Behind the end of a mobile robot's frame hangs a bare power board, and water from mopped floors must not be thrown up at it through the open bay below; 120 robots a year need this closed. With x lengthwise and z from the ground, the frame's 6 mm floor plate ends at x 402, is 324 mm wide and has its underside at z 30, while the cover's skirt has its inner face at x 473 and its lower edge at z 65, and slides off outward in +x for service. Cables in the bay come down to z 60 as far out as x 432, and to z 68 at x 448, at least 25 mm must stay clear above the ground, and hands reach in here when the cover is off.

Nothing loads this piece but spray and handling, so 2 mm DC01 sheet will do. It is laser-cut, bent once, welded to the frame and coated with it.

A 14 mm lap lies under the end of the floor plate, which gives the weld a flat seat. It brings the lowest point to z = 28, still above the 25 mm limit.

Just beyond the plate's end the sheet turns up by about 27° and rises to x = 470, z = 62. Its tip thus stops 2 mm below the skirt's edge and just short of its inner face. The bay is almost shut, yet the skirt slides off over the guard without touching it. The slope passes well under the cables.

It is as wide as the floor plate, 324 mm. The long cut edges are broken 0.3 mm for the hands that work there. That alone would leave the two free corners of the tip as square points, which can still scratch a hand, so they are rounded to a radius of 5 mm in the laser cut, and the broken edge runs on round them.

The part in build123d (millimetres):

```python
"""Splash guard."""

from build123d import *

SKIN = 2  # sheet of the cover, and the inner radius of its bends
SHEET_BREAK = 0.3  # cut edges of sheet and plate that a hand meets are broken so far before coating
PLATE = 6
BELLY_Z = 30
END_X = 396
TUB_Y = 162
GUARD_LAP, GUARD_TIP = 14, (470, 62)  # shuts the power board's bay from below
GUARD_CORNER_R = 5  # the tip's free corners, where hands reach in


def bent(middle_line, t):
    """Section of a sheet bent along its middle line, with an inner radius of one thickness."""
    with BuildSketch() as section:
        with BuildLine():
            FilletPolyline(*middle_line, radius=1.5 * t)
        trace(line_width=t)
    return section.sketch


broken = True

edge, lap_z = END_X + PLATE, BELLY_Z - SKIN / 2
with BuildPart() as guard:
    extrude(Plane.XZ * bent([(edge - GUARD_LAP, lap_z), (edge + SKIN, lap_z), GUARD_TIP], SKIN), TUB_Y, both=True)
    tip = guard.faces().sort_by(Axis.X)[-1]
    fillet([e for e in tip.edges() if abs(e.length - SKIN) < 0.01], GUARD_CORNER_R)
    if broken:
        cut_faces = [guard.faces().sort_by(axis)[k] for axis in (Axis.X, Axis.Y) for k in (0, -1)]
        chamfer([e for face in cut_faces for e in face.edges() if abs(e.length - SKIN) > 0.01], SHEET_BREAK)  # runs on round the tip's corners

result = guard.part
```
